In a flat linear motor, this part holds one racetrack coil on a granite base. The coil is 10 mm high and its opening measures 148.6 x 18.2 mm with 4.1 mm corner radii. The base offers two M6 threads, 76 mm apart on the coil's long axis and centred on it. Strong magnets pass 1.2 mm above the coil's top face, so nothing may stand above that face or be drawn to them. The coil pushes sideways with up to 11 N and gives off up to 16 W for short times. The joint of its inner wire end needs a space of about 9 x 5 mm at one end of the opening. Yearly need: 60.

The core fills the coil's opening and is bonded to it, so the winding itself needs no clamps. Aluminium is not drawn to the magnets and carries heat out of the winding. It is milled from plate in two holdings.

It measures 148.4 x 18 x 10 mm with 4 mm corners, which leaves 0.1 mm for glue all round. Two M6 cap screws sit in counterbores 11 mm wide and 6.5 mm deep. Their 6 mm heads end 0.5 mm below the top face, with 3.5 mm of metal under them and at each side.

A round-ended notch, 5 mm wide and 9 mm deep, takes the wire joint. Both ends have one, so the core fits either way round. Two further holes, 116 mm apart, hold the jig that centres the coil while the glue sets.

The model, in build123d:

```python
"""Coil core."""

from build123d import *

DOWN = (Align.CENTER, Align.CENTER, Align.MAX)
CLEAR = {2.5: 2.9, 3: 3.4, 4: 4.5, 5: 5.5, 6: 6.6, 12: 14}
COUNTERBORE = {3: (6.5, 4.5), 4: (8, 4.5), 6: (11, 6.5)}
GLUE = 0.1  # bond line
COIL_L = 180
COIL_W = 49.6
COIL_H = 10
COIL_BUILD = 15.7
CORE_L, CORE_W, CORE_R = COIL_L - 2 * (COIL_BUILD + GLUE), COIL_W - 2 * (COIL_BUILD + GLUE), 4
CORE_SCREWS = [(-38, 0), (38, 0)]
CORE_JIG_HOLES = [(-58, 0), (58, 0)]  # M4, for the jig that centres the coil while it is bonded
CORE_NOTCH = (9, 5)  # room for the joint of the inner wire end, which leaves under the winding as a 0.2 ribbon


def spots(places, points):
    return [place * Pos(*p) for place in places for p in points]


def mouths(plane, points):
    plane = plane if isinstance(plane, Plane) else Plane.XY.offset(plane)
    return Locations(*spots([plane.location], points))


def drilled(plane, points, d, depth):
    with mouths(plane, points):
        Cylinder(d / 2, depth, align=DOWN, mode=Mode.SUBTRACT)


def counterbored(plane, points, m, through, sink=None):
    drilled(plane, points, CLEAR[m], through)
    drilled(plane, points, COUNTERBORE[m][0], sink or COUNTERBORE[m][1])


def core_blank():
    with BuildPart() as p:
        with BuildSketch():
            RectangleRounded(CORE_L, CORE_W, CORE_R)
        extrude(amount=COIL_H)
        counterbored(COIL_H, CORE_SCREWS, 6, COIL_H)
        drilled(COIL_H, CORE_JIG_HOLES, 4, COIL_H)
    return p.part


def core_notches():
    with BuildSketch() as s, GridLocations(CORE_L, 0, 2, 1):
        SlotOverall(2 * CORE_NOTCH[0], CORE_NOTCH[1])
    return s.sketch


with BuildPart() as p:
    add(core_blank())
    extrude(core_notches(), COIL_H, mode=Mode.SUBTRACT)

result = p.part
```
